- Covers the outer side of a flipper's large track wheel, so that kerbs and door frames scrape along it and not on the turning wheel. Mud must be able to get out again.
- It sits on the flipper's hub, and swings with the flipper while the wheel turns behind it.
- Datum: the hub's outer face, on the axle. The face is Ø74, with six M4 threads on Ø60.
- The shaft's end stands 4 mm proud, with a circlip whose ears reach a radius of 20 mm.
- An Ø84 cap goes on over the guard.
- Behind the face: flipper arm 0.5 mm, track edge 5.5 mm, wheel 18 mm. The track's band starts at a radius of 153.5 mm, its driving teeth reach in to 147.5 mm over its full width, and its lugs end at 167 mm.
- 120 a year, two per robot.

A flat disc is enough, so the guard is laser-cut from 3 mm 6061-T6 and powder coated. A bent one is quickly replaced.

Its radius is 149 mm. That covers nearly all of the wheel but stays 4.5 mm inside the track's band and 18 mm inside the lugs, so the guard never touches the ground first.

Three curved slots 48 mm wide, three 52 mm holes and six small slots take out about 43 % of the disc. Mud falls through them, and the guard weighs about 0.31 kg. What remains is a closed rim, which a door frame slides along, on six spokes at least 13 mm wide.

The 46 mm bore clears the circlip's ears. Hub and cap clamp the plate between them, so the six screws pull on a wide ring of metal. On the flipper's side, a push inward is soon met by the arm, 0.5 mm behind. Elsewhere the rim can give 5.5 mm, and then rubs on the track's teeth, which it overlaps by 1.5 mm. A guard that stays bent that far wears the track and must be replaced.

The part in CadQuery (millimetres):

```python
"""Wheel guard."""

import math
import cadquery as cq

CLEAR = {3: 3.4, 4: 4.5, 5: 5.5, 6: 6.6, 8: 9}  # ISO 273 clearance holes


def sin(degrees):
    return math.sin(math.radians(degrees))


def cos(degrees):
    return math.cos(math.radians(degrees))


def polar(radius, degrees, centre=(0, 0)):
    return centre[0] + radius * cos(degrees), centre[1] + radius * sin(degrees)


def circle(diameter, count, start=0, centre=(0, 0)):
    """The points of a bolt circle."""
    return [polar(diameter / 2, start + 360 * k / count, centre) for k in range(count)]


GUARD_R, GUARD_T = 149, 3
HUB_CAP_SCREWS = circle(60, 6, 30)


def curved_slot(radius, width, middle, sweep):
    """A round-ended slot along an arc about the origin, as thick as the guard."""
    start, end = middle - sweep / 2, middle + sweep / 2
    inner, outer = radius - width / 2, radius + width / 2
    return (
        cq.Workplane("XY")
        .moveTo(*polar(outer, start))
        .threePointArc(polar(outer, middle), polar(outer, end))
        .threePointArc(polar(width / 2, end + 90, polar(radius, end)), polar(inner, end))
        .threePointArc(polar(inner, middle), polar(inner, start))
        .threePointArc(polar(width / 2, start - 90, polar(radius, start)), polar(outer, start))
        .close()
        .extrude(GUARD_T)
    )


GUARD_TURN = 30  # turns the pattern from +x, so that a small slot lies outside each screw

guard = (
    cq.Workplane("XY")
    .circle(GUARD_R)
    .circle(23)
    .pushPoints(HUB_CAP_SCREWS)
    .circle(CLEAR[4] / 2)
    .pushPoints(circle(2 * 108, 3, 60 + GUARD_TURN))
    .circle(52 / 2)
    .extrude(GUARD_T)
)

# The outer pattern: three curved slots, with a round hole between each two
for start in (0, 120, 240):
    guard = guard.cut(curved_slot(108, 48, start + GUARD_TURN, 52))

# Six slots round the hub
for start in range(0, 360, 60):
    guard = guard.cut(curved_slot(60, 14, start + GUARD_TURN, 32))

result = guard
```
